- One segment of a soft finger strip that a line pulls straight. Two in each glove sit at fingertips and one in mid-finger: 30 a year.
- Datum: the centre of the segment's own joint, x = 0, with z = 0 on the glove's finger; the fingertip is toward −x.
- The joint bends 0 to 70° at a fingertip and 0 to 100° in mid-finger.
- Behind: a piece whose face is at x = 2.5. Its pocket, open below and at the sides, is 3.5 deep and 7.5 high, with a wedge-shaped recess 12 narrowing to 9 wide, 7 deep in all. Adhesive: 0.5 mm.
- The line runs level at z = 11 in a nylon tube, 2.5 mm outside and 24 long, from x = −1.5 to −25.5.
- In front, in mid-finger: the next joint at x = −27, with the same kind of bonded connection. At a fingertip: a flat metal cleat with turns of line behind it.
- A rubber band 6 mm wide ties the fingertip on at x = −15.5.
- Pull: 16.7 N, 60 N at worst.

Bending 100° without a pin calls for rubber, so the segment and its hinge are one silicone casting, cured round the guide tube in a split mould. One mould serves both places; in mid-finger the band's groove simply stays empty.

The hinge is a web 4 mm thick, 16 mm wide and 5 mm long, with 1 mm radii at its roots. At 100° its skin stretches by 1.75 × 4/(2 × 5) = 70 % on average, and somewhat more between the radii, which silicone bears. The line's 60 N presses it with 60/(4 × 16) = 0.9 MPa.

I keep the bond out of the bending zone. Beyond the web comes a heel, 3 mm deep and 7 mm high, with a wedge that centres it in the pocket. The pull pushes it in.

The roof rises to 13.65 mm, which leaves 1.4 mm of silicone over the tube. A groove 0.8 mm deep keeps the band in place. Under it only 1.4 − 0.8 = 0.6 mm is left over the tube; that will do, since the line of a bent finger presses the tube down, away from the roof. The pocket in front takes either the next heel or the line's turns.

The model, in CadQuery:

```python
"""Long tip block. Also the ring finger's middle block."""

import math
import cadquery as cq

WEB, GAP, WEB_R = 4, 5, 1  # the flexure is as wide as the blocks; its thickness, its free length and the radius at its roots
HEEL, HEEL_HEIGHT, HEEL_R = 3, 7, 1.5  # as wide as the web; it takes the thrust, in a rebate that is open below
TENON, TENON_WIDTH, TENON_TIP, BOND = 3.5, 11, 8, 0.5  # a wedge behind the heel centres it; the thickness of the adhesive
BLOCK_WIDTH, EAVE, SHOULDER_R, BLOCK_END_R = 16, 7, 2, 1.2
TENDON_ARM = 9  # line above the middle of the web
LINE_Z = WEB / 2 + TENDON_ARM
TUBE_D = 2.5
TUBE_COVER = 1.4
BAND_WIDTH, BAND, BAND_BACK = 6, 0.8, 0.42  # fingertip band, as stretched; its place is a share of the block's length
LENGTH = 22


def band_x(length):
    return -GAP / 2 - length + round(BAND_BACK * length)


def block_section(grow=0.0):
    """Upright sides, and a roof that rises over the guide tube."""
    half, crown = BLOCK_WIDTH / 2, TUBE_D / 2 + TUBE_COVER
    slope = math.atan2(LINE_Z - EAVE, half) + math.asin(crown / math.hypot(half, LINE_Z - EAVE))
    ridge = LINE_Z + (crown + grow) / math.cos(slope)
    side, eave = half + grow, ridge - (half + grow) * math.tan(slope)
    return (
        cq.Sketch()
        .polygon([(-side, -grow), (side, -grow), (side, eave), (0, ridge), (-side, eave), (-side, -grow)])
        .vertices(">>Y[1]")
        .fillet(SHOULDER_R + grow)
        .reset()
        .vertices(">Y")
        .fillet(crown + grow)
        .reset()
    )


def heel(play=0.0):
    """A web's heel with its tenon, or with play their rebate, from the mouth at x = 0."""
    half, root, tip, back, end = (size + play for size in (BLOCK_WIDTH / 2, TENON_WIDTH / 2, TENON_TIP / 2, HEEL, HEEL + TENON))
    head = (
        cq.Workplane("XY")
        .polyline([(0, -half), (back, -half), (back, -root), (end, -tip), (end, tip), (back, root), (back, half), (0, half)])
        .close()
        .extrude(HEEL_HEIGHT + play)
    )
    if not play:
        head = head.faces(">Z").edges("|X").fillet(HEEL_R)
    return head


def rebate(length):
    """Under a block's front: it takes the next web's heel, or at a fingertip the line's turns on the anchor."""
    return heel(BOND).translate((-GAP / 2 - length, 0, 0))


def web():
    """The flexure, with the radii at its roots."""
    root, bend = GAP / 2, WEB_R * (1 - math.sqrt(0.5))
    return (
        cq.Workplane("XZ")
        .moveTo(root, 0)
        .lineTo(root, WEB + WEB_R)
        .threePointArc((root - bend, WEB + bend), (root - WEB_R, WEB))
        .lineTo(-root + WEB_R, WEB)
        .threePointArc((-root + bend, WEB + bend), (-root, WEB + WEB_R))
        .lineTo(-root - BLOCK_END_R, WEB + WEB_R)
        .lineTo(-root - BLOCK_END_R, 0)
        .close()
        .extrude(BLOCK_WIDTH / 2, both=True)
    )


def band_groove(length):
    """Round the sides and the roof, but not the underside."""
    plane = cq.Workplane("YZ", origin=(band_x(length) - BAND_WIDTH / 2, 0, 0))
    core = plane.placeSketch(block_section(-BAND)).extrude(BAND_WIDTH)
    foot = plane.rect(BLOCK_WIDTH - 2 * BAND, WEB).extrude(BAND_WIDTH)
    return plane.rect(2 * BLOCK_WIDTH, 4 * LINE_Z).extrude(BAND_WIDTH).cut(core).cut(foot)


def block(length):
    """A block with the web of its own joint, and that web's heel."""
    front = -GAP / 2 - length
    bore = cq.Workplane("YZ", origin=(front, 0, LINE_Z)).circle(TUBE_D / 2).extrude(length)
    return (
        cq.Workplane("YZ", origin=(front, 0, 0))
        .placeSketch(block_section())
        .extrude(length)
        .faces("|X")
        .edges("not <Z")
        .fillet(BLOCK_END_R)
        .union(web())
        .union(heel().translate((GAP / 2, 0, 0)))
        .cut(band_groove(length))
        .cut(rebate(length))
        .cut(bore)
    )


result = block(LENGTH)
```
